This part closes the gaps between a centrifuge's chamber, its housing and its lid. Heights count from the top face of the chamber's rim, radii from the rotor's axis.

- Chamber rim: 0.76 mm sheet turned outward to radius 189; the chamber wall's inside is at 184.
- Lid: its flat underside is 6.2 mm up when shut, from radius 149 to 190. It rises another 0.4 mm once latched. Five screw heads, 7.6 mm wide, stand 2.2 mm down from it: three at the rear at radius 178, one in the middle and one 25° to each side, and two at the front at radius 171.
- Housing: its top is 3.8 mm down, with a mouth of radius 187 and a 5 mm rounded shoulder out to radius 195.
- The chamber may stand 1 mm high or low.
- Leave an opening of at least 280 mm for the rotor.
- Cooling air leaves at the rear, by the hinge, through at least 300 mm².
- It may add at most 5 N to the effort of shutting the lid.
- Spills, 70% ethanol, 10 to 40 °C. 3,000 a year.

Squeezing solid rubber all round a lid takes far more than 5 N, so this seal bends instead. A narrow lip at radius 156 stands on the free edge of a 2.5 mm web that overhangs the chamber by about 29 mm. The lip stands 2.6 mm into the lid's place. For rubber of 5.5 MPa, bending the web that far takes 3 × 9.5 / 29³ × 980 × 2.6 = 3.0 N for the whole ring. The lid's rise takes 0.4 mm of the press. The web and lip weigh about 100 g and sag by another 0.4 mm, so 1.8 mm remains, and 0.8 mm with the chamber 1 mm low. A lip 1 mm shorter would then hang 0.2 mm short of the latched lid. With the chamber 1 mm high the web bends 3.6 mm, which takes 3 × 9.5 / 29³ × 980 × 3.6 = 4.1 N, still within the 5 N.

The solid part stays 1.3 mm clear of both lid and housing, so the chamber can stand high or low. The lid's screw heads clear the soft web by 0.5 mm. With the chamber 1 mm high the three rear heads press up to 0.5 mm into it, which so near the hinge adds little to the effort. A thin skirt reaches down onto the housing's shoulder.

The ring is moulded in EPDM, which stands ethanol. Its groove is 0.3 mm smaller in radius than the rim, so at 20 °C it grips by stretch. At 40 °C the rubber has grown about 0.5 mm more than the steel and the ring sits loose, but its lower edge still hooks more than 1 mm under the rim. The undercut is shallow enough to peel off the mould. At the rear, lip and crown are cut away over 210 mm, which leaves 210 × 2.7 = 567 mm² for air, less 50 mm² for the three screw heads. With the chamber 1 mm high, (210 - 3 × 7.6) × 1.7 = 318 mm² is left between the heads. A slit of 140 mm, with only the middle head in it, would then leave (140 - 7.6) × 1.7 = 225 mm², 75 mm² too little.

The part in CadQuery (millimetres):

```python
"""Top ring. Its groove grips the flange of the bowl (the chamber). Only its soft lip and skirt meet lid and drum (the housing); air leaves by the slit at the hinge, toward +Y.

Heights count from the bench: the top face of the chamber's rim is at z = 210.26.
"""

import cadquery as cq

DRUM_R = 195
DRUM_TOP = 206.5
BOWL_T = 0.76
BOWL_R = 184
FLANGE_R = 189
FLANGE_Z = 209.5
RING_IN, RING_OUT, RING_TOP, CROWN_H = 154.5, 191.5, 216.5, 2.7
LIP_PRESS = 2.6
STRETCH = 0.3
SLIT_W = 210
RING_FLOAT, SKIRT_R, SKIRT_Z = 1.3, 192, 204.7  # room for the bowl to stand high or low, tip of the ring's skirt
WALL = 2.5


def outline(corners):
    """A sketch from corners (x, y) or (x, y, radius)."""
    points = [c[:2] for c in corners]
    sketch = cq.Sketch().polygon(points + points[:1])
    for x, y, radius in (c for c in corners if len(c) > 2 and c[2]):
        sketch = sketch.reset().vertices(cq.selectors.NearestToPointSelector((x, y, 0))).fillet(radius)
    return sketch.reset()


def turned(corners):
    """A solid about z from corners (r, z) or (r, z, radius)."""
    return cq.Workplane("XZ").placeSketch(outline(corners)).revolve(360, (0, 0, 0), (0, 1, 0))


over, web, lip, groove = FLANGE_Z + BOWL_T, RING_TOP - CROWN_H, RING_TOP + LIP_PRESS, FLANGE_R - STRETCH
crown, sole = RING_TOP - RING_FLOAT, DRUM_TOP + RING_FLOAT
ring = turned([(RING_IN, web - WALL), (RING_IN + 0.3, lip, 1), (RING_IN + 2.7, lip, 1), (RING_IN + 3.5, web, 1), (BOWL_R - 1.5, web, 2), (BOWL_R + 1, crown, 2), (RING_OUT - 1, crown, 2),
               (RING_OUT, sole + 0.5), (SKIRT_R + 1, SKIRT_Z), (SKIRT_R, SKIRT_Z), (RING_OUT - 1, sole), (FLANGE_R - 2, sole), (FLANGE_R - 2, FLANGE_Z),
               (groove, FLANGE_Z), (groove, over), (BOWL_R + 1, over), (BOWL_R, web - WALL)])
ring = ring.cut(cq.Workplane("XY", origin=(0, 0, web)).box(SLIT_W, DRUM_R, 10, centered=(True, False, False)))

result = ring
```
